Each stator slot of a 600 V motor needs a closure that keeps the winding from the 2.4 mm slot mouth and the rotor beyond it. Measured from the motor's axis, the slot begins at 30.2 mm, is 6 mm wide there, and widens outward with 10 degrees on each side. Its walls carry a paper liner 0.25 mm thick, open toward the mouth, which stands 3 mm out of the 120 mm stack at both ends. The closure is pushed in lengthwise behind the wires and then soaked in resin with them. The winding can reach 150 °C. With eighteen in a motor, 90,000 are needed a year.

A flat strip would close the mouth but leave a bare path past its edges to the steel. I use a U instead: its back lies across the mouth and its legs lap the liner from inside by 3.5 mm, so the creepage path is long on both sides.

The section is constant, so it is folded from a strip of aramid paper, 0.5 mm thick and 11.3 mm wide, and cut to 126 mm, the same length as the liner. A polyester profile would melt only far above 150 °C, and once the resin has set, the wedge no longer relies on its own stiffness. It must still insulate, though, and for that polyester is good for only about 130 °C in the long run, 20 degrees short of what the winding can reach; it would turn brittle and crack. Aramid paper lasts at over 200 °C.

The wall is 0.5 mm, which costs little slot room. The back is 5.5 mm wide, the slot less two liner thicknesses, and the legs follow the 10 degree walls. Rounded bends, 0.9 mm outside, let it slide along the liner without cutting it.

CAD program (CadQuery, mm):

```python
"""Slot wedge, folded from aramid paper. A U-shaped closure, whose legs lap the liner from inside; x = 0 is the motor's axis."""

import math
import cadquery as cq

SHEET_T = 0.5
SHEETS = 240
STACK_L = SHEET_T * SHEETS
SLOTS = 18
TOOTH_W = 4.6
SLOT_TOP = 30.2
LINER_T, LINER_OUT = 0.25, 3
WEDGE_T, WEDGE_BEND_R, WEDGE_LAP = 0.5, 0.4, 3.5


def slot_half_width(r, inset):
    half_angle = math.pi / SLOTS
    return (r * math.sin(half_angle) - TOOTH_W / 2 - inset) / math.cos(half_angle)


def slot_corners(start, end, inset):
    return [(r, side * slot_half_width(r, inset)) for r, side in ((start, -1), (end, -1), (end, 1), (start, 1))]


def wedge_outline(inset):
    """The room at a slot's mouth that the wedge's outer face (inset 0) or inner face bounds."""
    corners = slot_corners(SLOT_TOP + inset, SLOT_TOP + WEDGE_LAP, LINER_T + inset)
    return (
        cq.Sketch()
        .polygon(corners + corners[:1])
        .vertices("<X")
        .fillet(WEDGE_BEND_R + WEDGE_T - inset)
        .reset()
    )


LINER_L = STACK_L + 2 * LINER_OUT

inside = cq.Workplane("XY").placeSketch(wedge_outline(WEDGE_T)).extrude(LINER_L)
wedge = cq.Workplane("XY").placeSketch(wedge_outline(0)).extrude(LINER_L).cut(inside)

result = wedge
```
